- Keeps a lithium battery pack from knocking against the upright lips of its metal tray when a walking robot falls over.
- Pack: 105 long, 34 wide, 23 high, 180 g, soft-skinned. It is slid in and out lengthwise at every half-time.
- Tray, measured from its underside: each lip is flat inside from z 4 to z 26, and stands 3 mm from the pack.
- Strap slots in the lip begin 50.8 mm to either side of the middle and must stay open.
- Screw ends lie flush in the lips, between z 9 and z 20.
- One on each lip: 40 a year.

A soft-skinned pack next to metal edges and screw ends wants an unbroken soft layer, so this is a plain strip of foam, laser-cut from sheet and glued to the lip. It is 3 mm thick and just fills the gap: the pack is guided, yet still slides.

At 21 mm high it covers the lip's flat almost to the top, and with it every screw end. Its length of 96 mm stops 2.8 mm short of the strap slots at each end. The corners have a radius of 1 mm. A die would also cut it, but 40 strips a year don't pay for one.

The part in build123d (millimetres):

```python
"""Battery cushion, drawn lying flat: z = 0 is the glued face, x runs along the lip and y up it.

The origin is the strip's middle, which sits 15 above the tray's underside."""

import math
from build123d import *

CUSHION = (96, 21, 3)


def outline(*corners):
    """A face through the corners (x, y) or (x, y, radius)."""
    spots = [Vector(c[0], c[1]) for c in corners]
    arcs = []
    for k, (corner, spot) in enumerate(zip(corners, spots)):
        if len(corner) == 2:
            arcs.append([spot])
            continue
        back, ahead = (spots[k - 1] - spot).normalized(), (spots[(k + 1) % len(spots)] - spot).normalized()
        half, r = math.radians(back.get_angle(ahead)) / 2, corner[2]
        middle = spot + (back + ahead).normalized() * (r / math.sin(half) - r)
        arcs.append([spot + back * (r / math.tan(half)), middle, spot + ahead * (r / math.tan(half))])
    edges = []
    for arc, following in zip(arcs, arcs[1:] + arcs[:1]):
        if len(arc) == 3:
            edges.append(Edge.make_three_point_arc(*arc))
        if (arc[-1] - following[0]).length > 1e-6:
            edges.append(Edge.make_line(arc[-1], following[0]))
    return upward(Face(Wire(edges)))


def upward(face):
    return face if face.normal_at().Z > 0 else -face


def window(x, y, wide, high, r=2):
    return outline(*((x + u * wide / 2, y + v * high / 2, r) for u, v in ((-1, -1), (1, -1), (1, 1), (-1, 1))))


with BuildPart() as part:
    extrude(window(0, 0, *CUSHION[:2], 1), CUSHION[2])

result = part.part
```
